- Carries the electronics in an end bay of a drone, and the bay's moulded cover. The same part serves nose and tail.
- Datum: the frame's bulkhead face, its centre line and its mid-height.
- Bulkhead: four 4.5 mm holes, 17 mm below mid-height, 30 and 90 mm to either side.
- Two stays from the frame end 157.5 mm out from the bulkhead, at mid-height, 157 mm to either side, with M5 threads.
- Cover: seats 160 mm out, on M4 screws 172 mm to either side and 14 mm above mid-height.
- Circuit boards in tubs stand on a level surface 36 mm below mid-height. Their M3 screws are 88 mm to either side, 56, 94 and 142 mm out from the bulkhead, with one more on the centre line at 118 mm. The tail's board uses the four at 56 and 142 mm; the nose's board uses the four at 94 and 142 mm and the one on the centre line.
- In the nose, a camera's 4 mm lead runs out through the tray's outer end, near the centre line and about 7 mm below mid-height.
- Load: about 2 kg, doubled in hard landings.
- Rain gets in and must run out.
- 2,000 a year.

The boards want a level floor, and the bulkhead and the cover each want an upright face. One sheet with a flange bent up at each end gives all three. I use 5052-H32, 2.5 mm thick, which bends well at an inner radius of its own thickness. It is laser-cut, bent and powder-coated.

The floor is 216 mm wide, enough for the board screws. The cover's screws and the stays stand further out, so only the outer flange widens, into wings that reach 179 mm to either side. The stays hold those wings, so the cover's load doesn't hang on the bends alone.

The flanges are too thin to tap well. Holes of 5.4 mm take pressed-in M4 nuts, so the screws can be driven from the open side. The board screws get pressed-in M3 posts in 4.2 mm holes. Only the holes that an end's own board uses get posts, four in the tail and five in the nose: any more would hold the tail's tub off the floor.

The floor has no edges at its sides, so water runs off there. Two windows let out what creeps under the tubs. The wide opening between the outer flange's wings starts 18 mm above the floor, so it drains nothing; it passes the camera's lead and air.

CAD program (CadQuery, mm):

```python
"""Equipment tray. The bulkhead's face is at y = -232, and the tray reaches out from it toward -y; x = 0 is the centre line and z = 0 the mid-height."""

import cadquery as cq

BULKHEAD_Y = -232
SHELL_SCREW = (172, 14)
TRAY_T, TRAY_HALF, TRAY_Z, TRAY_END = 2.5, 108, -36, -392
STAY_X = 157
TRAY_SCREWS = [(x, -17) for x in (-90, -30, 30, 90)]
BOARD_POST_X = 88
BOARD_POSTS_Y = (-374, -326, -288)


def both(half):
    """An outline from its right half."""
    return [*half, *[(-x, z) for x, z in reversed(half)]]


def box(u0, u1, v0, v1, radius):
    """A sketch of a rectangle with rounded corners."""
    centre = ((u0 + u1) / 2, (v0 + v1) / 2)
    return cq.Sketch().push([centre]).rect(u1 - u0, v1 - v0).reset().vertices().fillet(radius)


TRAY_FRONT_TOP, NUT_HOLE_D, POST_HOLE_D, STAY_HOLE_D = -7, 5.4, 4.2, 6  # holes for self-clinching M4 nuts, M3 standoffs and the stays' screws
TRAY_WINGS, TRAY_VENT = [(TRAY_HALF, -18), (165, -9), (179, 3), (179, 25)], box(-80, 80, -18, 10, 8)
WING_RADIUS = 5
TRAY_WINDOWS = [box(x - 30, x + 30, -362, -338, 8) for x in (-40, 40)]
MIDDLE_POST = (0, (BOARD_POSTS_Y[0] + BOARD_POSTS_Y[1]) / 2)
BOARD_POSTS = [*[(x, y) for x in (-BOARD_POST_X, BOARD_POST_X) for y in BOARD_POSTS_Y], MIDDLE_POST]

t, low, top = TRAY_T, TRAY_Z - TRAY_T, TRAY_WINGS[-1][1]
floor = cq.Workplane("XY", origin=(0, 0, low))
end_wall = cq.Workplane("XZ", origin=(0, TRAY_END, 0))
bulkhead = cq.Workplane("XZ", origin=(0, BULKHEAD_Y, 0))

# the bent sheet, with its outer and inner bend radii
tray = (
    cq.Workplane("YZ")
    .polyline([
        (BULKHEAD_Y, TRAY_FRONT_TOP), (BULKHEAD_Y, low), (TRAY_END, low), (TRAY_END, top), (TRAY_END + t, top),
        (TRAY_END + t, TRAY_Z), (BULKHEAD_Y - t, TRAY_Z), (BULKHEAD_Y - t, TRAY_FRONT_TOP),
    ])
    .close()
    .extrude(TRAY_HALF, both=True)
    .edges("|X").edges("<Z").fillet(2 * t)
    .edges("|X").filter(lambda e: abs(e.Center().z - TRAY_Z) < 0.01).fillet(t)
)

wings = (
    end_wall.polyline(both(TRAY_WINGS)).close().extrude(-t)
    .edges("|Y").filter(lambda e: abs(e.Center().x) > TRAY_HALF + 1).fillet(WING_RADIUS)
)

tray = (
    tray.union(wings)
    .cut(end_wall.placeSketch(TRAY_VENT).extrude(-t))
    .cut(floor.placeSketch(*TRAY_WINDOWS).extrude(t))
    .cut(floor.pushPoints(BOARD_POSTS).circle(POST_HOLE_D / 2).extrude(t))
    .cut(bulkhead.pushPoints(TRAY_SCREWS).circle(NUT_HOLE_D / 2).extrude(t))
    .cut(end_wall.pushPoints(both([SHELL_SCREW])).circle(NUT_HOLE_D / 2).extrude(-t))
    .cut(end_wall.pushPoints([(-STAY_X, 0), (STAY_X, 0)]).circle(STAY_HOLE_D / 2).extrude(-t))
)

result = tray
```
